- A drone has four motor pods with the same housing, but two turn anticlockwise. Those two need a mark that can't be missed by eye or by glove when propellers are fitted.
- The mark sits on the pod's round outer end, 48° anticlockwise from the arm's outward line as seen from above. Datum: the motor's axis, at the height of the arm tube.
- The housing's skin has a radius of 63 mm at height 6 and 64 mm at height 46. Below height 6 it slopes inward, to 46 mm radius about a centre 5 mm further out, at height -33.
- Free height on the skin: -28 to 44 mm.
- The housing is moulded ASA and may not be drilled.
- Weather and downwash; no load but handling.
- 200 a year.

A separate badge lets all four housings come from one mould. I make it a round boss, 42 mm across, centred at height 9. Steps of 0.8 to 1.6 mm form concentric rings on its face, so a gloved thumb can feel it and it shows without paint.

The boss lies across the line where the upright skin turns into the slope. Its back is therefore cut to the housing's own shape, with 0.05 mm left for glue. That fit sets its height without a jig, and spreads the bond over the whole back, so no screw is needed.

The face stands about 3 mm off the skin in the middle, and the boss grows deeper toward the sides and the bottom, where the housing curves away. Toward the top it gets thinner: the rim stands 1.4 mm off the skin there, and the outer groove's floor is only 0.65 mm thick, which will do with the housing glued behind it. A fitted back like this is slow to mill and cheap to print, and 200 a year don't pay for a mould.

CAD program (CadQuery, mm):

```python
"""Pod end cap."""

import math
import cadquery as cq

GLUE_GAP = 0.1
POD_TOP = 46
POD_ROWS = [(-33, 5, 46, -126, 34.5), (6, 0, 63, -137, 38), (POD_TOP, 0, 64, -146, 39)]  # floor, top of the chamfer, rim: z, centre and radius of the round end, inner end, its half width
END_CAP_D, END_CAP_Z, END_CAP_ANGLE = 42, 9, 48  # a ringed boss tells the pods of the anticlockwise rotors from the others


def rod(d, z0, z1, on):
    return cq.Workplane(on).workplane(offset=z0).circle(d / 2).extrude(z1 - z0)


def pod_plan(z, centre, r, end, half):
    """A teardrop: round under the motor, narrowing toward the tube."""
    reach = math.hypot(centre - end, half)
    touch = math.pi - math.atan2(half, centre - end) - math.acos(r / reach)
    x, y = centre + r * math.cos(touch), r * math.sin(touch)
    return (
        cq.Workplane("XY", origin=(0, 0, z))
        .moveTo(x, -y)
        .threePointArc((centre + r, 0), (x, y))
        .lineTo(end, half)
        .lineTo(end, -half)
        .close()
        .val()
    )


def pod_body():
    """An upright band over one straight chamfer."""
    return cq.Workplane(obj=cq.Solid.makeLoft([pod_plan(*row) for row in POD_ROWS], True))


def make_pod_end_cap():
    face, angle = POD_ROWS[-1][2] + 1, math.radians(END_CAP_ANGLE)
    axis = cq.Plane(
        origin=(0, 0, END_CAP_Z),
        xDir=(-math.sin(angle), math.cos(angle), 0),
        normal=(math.cos(angle), math.sin(angle), 0),
    )
    return (
        rod(END_CAP_D, 40, face, axis)
        .faces(cq.selectors.DirectionMinMaxSelector(axis.zDir, True))
        .edges()
        .chamfer(0.6)
        .cut(rod(END_CAP_D - 8, face - 0.8, face + 1, axis))
        .union(rod(END_CAP_D - 14, face - 1, face + 0.6, axis))  # concentric rings
        .cut(rod(END_CAP_D / 2, face - 0.6, face + 1, axis))
        .union(rod(END_CAP_D / 2 - 4, face - 1, face + 1, axis))
        .cut(pod_body().translate(axis.zDir * (GLUE_GAP / 2)))
    )


result = make_pod_end_cap()
```
